A small quadcopter's four arms are clamped between two identical plates, one turned half round so that it points forward and the other aft. Design that plate. Positions are in mm from the aircraft's centre, x across and y along.

- Arm bolts, M3: (±13.2, ±24.3) and (±22.5, ±29.9).
- The M3 x 14 bolts pass through both plates, a 6 mm arm and a 4 mm nut, and may not stick out.
- Four 6 mm holes on a 30.5 mm square: they hold rubber grommets in the upper plate and let 5.7 mm screw heads through the lower one.
- M3 standoffs at one end only: (±16, 38) and (±13, 83.3). The lower plate's, 5 mm thick, rise past the upper plate's short end at (±16, -38).
- Each arm lifts with 18 N at (±94.2, ±73.0). Propellers of 69.9 mm radius turn there; stay 5 mm outside their circles.
- Provide for cable ties beside the grommets.
- Keep it light. 4,000 a year.

The bolt length settles the thickness: 14 - 6 - 4 leaves 4 mm for two plates, so 2 mm each. Carbon-epoxy is stiff and light enough at that thickness, and woven plies at 0/90 and 45 degrees suit loads that come in from four corners.

Each outer bolt sits in a round lobe of 6.2 mm radius, which leaves 4.65 mm of laminate round the hole. Blends of 8 mm lead the lobes into the body. Between them the sides are hollowed to 20.5 mm from the centre line. The deck narrows by 4 degrees a side toward its tip and stays over 6 mm outside the propeller circles. The short end is cut back in a V, which clears the other plate's standoffs by 1.6 mm.

Windows lighten the deck and leave a 6 mm spine down the middle. Two 21 x 3 mm slots take the cable ties. The plate is symmetrical about its long axis and its bolt pattern about the centre, so it fits either way round. It is drilled and routed from sheet; the tightest inside corner is 1.2 mm, which a 2 mm cutter can reach.

The part in build123d (millimetres):

```python
"""Main plate. Clamps the arms in its X and runs out to a deck. Two are used, pointing opposite ways."""

import math
from build123d import *

M3_CLEAR = 3.1
PLATE_T = 2
STACK_PITCH = 30.5  # standard flight stack: M3 on a 30.5 square
POST = Vector(STACK_PITCH / 2, STACK_PITCH / 2)
ARM_ANGLE = 31  # from the cross axis
BOLT_PITCH = 10.8
INNER_BOLT = Vector(13.2, 24.3)
OUTER_BOLT = INNER_BOLT + Vector(BOLT_PITCH, 0).rotate(Axis.Z, ARM_ANGLE)
MID_STANDOFF = Vector(16, 38)
END_STANDOFF = Vector(13, 83.3)
SPINE = 3  # half its width
WINDOW_R = 2
SLOT_W = 3
EAR_R = 4
DECK_TAPER = 4
DECK_TIP = [(16.8, 86.5, EAR_R), (0, 92.5, 5)]
LONG_WINDOW = [(SPINE, 47, WINDOW_R), (13.7, 41.5, WINDOW_R), (11.5, 72.5, WINDOW_R), (SPINE, 68, WINDOW_R)]
LOBE_R, LOBE_BLEND = 6.2, 8
FORK_ANGLE, FORK_R = 29.5, 4
WAIST, WAIST_R = 20.5, 115  # half its width, and the radius of its hollow sides
CENTRE_HOLE_D = 10
GROMMET_HOLE_D = 6
TIE_SLOT_X, TIE_SLOT_L = 10.7, 21
TRIANGLE_WINDOW = [(SPINE, 25.5, 1.2), (16, 33.5, 1.5), (SPINE, 39.5, WINDOW_R)]
TIP_WINDOW = [(0, 74, 6), (11, 79.5, 1.2), (0, 83.5, 6)]


def four(point):
    """The point in each quarter: the two at -Y first, then the two at +Y, with +X before -X."""
    return [(sx * point.X, sy * point.Y) for sy in (-1, 1) for sx in (1, -1)]


def pair(x, y):
    return [(x, y), (-x, y)]


def polar(radius, angle):
    return Vector(radius, 0).rotate(Axis.Z, angle)


def tan(angle):
    return math.tan(math.radians(angle))


def both_sides(corners):
    """A half outline, closed by its mirror image about the Y axis."""
    return corners + [(-x, y, r) for x, y, r in reversed(corners) if x]


def nearest(sketch, points):
    return [sketch.vertices().sort_by_distance((*point, 0))[0] for point in points]


def rounded(corners):
    """A polygon with a radius of its own at each corner."""
    with BuildSketch() as shape:
        with BuildLine():
            Polyline([corner[:2] for corner in corners], close=True)
        make_face()
        for x, y, radius in corners:
            if radius:
                fillet(nearest(shape, [(x, y)]), radius)
    return shape.sketch


def window_pairs(windows):
    with BuildSketch() as shape:
        for corners in windows:
            add(rounded(corners))
        mirror(about=Plane.YZ)
    return shape.sketch


fork = Vector(OUTER_BOLT.X, -OUTER_BOLT.Y) + polar(LOBE_R, -90 - FORK_ANGLE)
side = OUTER_BOLT.X + LOBE_R / 2
deck = DECK_TIP[0][0] + (DECK_TIP[0][1] - OUTER_BOLT.Y) * tan(DECK_TAPER)
corners = [(0, fork.Y + fork.X * tan(FORK_ANGLE), FORK_R), (fork.X, fork.Y, 0), (side, -OUTER_BOLT.Y, 0),
           (side, OUTER_BOLT.Y, 0), (deck, OUTER_BOLT.Y, 0), *DECK_TIP]
with BuildPart() as plate:
    with BuildSketch() as outline:
        add(rounded(both_sides(corners)))
        with Locations(pair(WAIST + WAIST_R, 0)):
            Circle(WAIST_R, mode=Mode.SUBTRACT)
        with Locations(four(OUTER_BOLT)):
            Circle(LOBE_R)
        necks = four(OUTER_BOLT - Vector(0, LOBE_R)) + pair(OUTER_BOLT.X, OUTER_BOLT.Y + LOBE_R)
        fillet(nearest(outline, necks), LOBE_BLEND)
    extrude(amount=PLATE_T)
    with BuildSketch():
        add(window_pairs([TRIANGLE_WINDOW, LONG_WINDOW]))
        add(rounded(both_sides(TIP_WINDOW)))
        with Locations(pair(TIE_SLOT_X, 0)):
            SlotOverall(TIE_SLOT_L, SLOT_W, rotation=90)
    extrude(amount=PLATE_T, mode=Mode.SUBTRACT)
    Hole(CENTRE_HOLE_D / 2)
    with Locations(four(POST)):
        Hole(GROMMET_HOLE_D / 2)
    with Locations(four(INNER_BOLT) + four(OUTER_BOLT) + four(MID_STANDOFF)[2:] + four(END_STANDOFF)[2:]):
        Hole(M3_CLEAR / 2)

result = plate.part
```
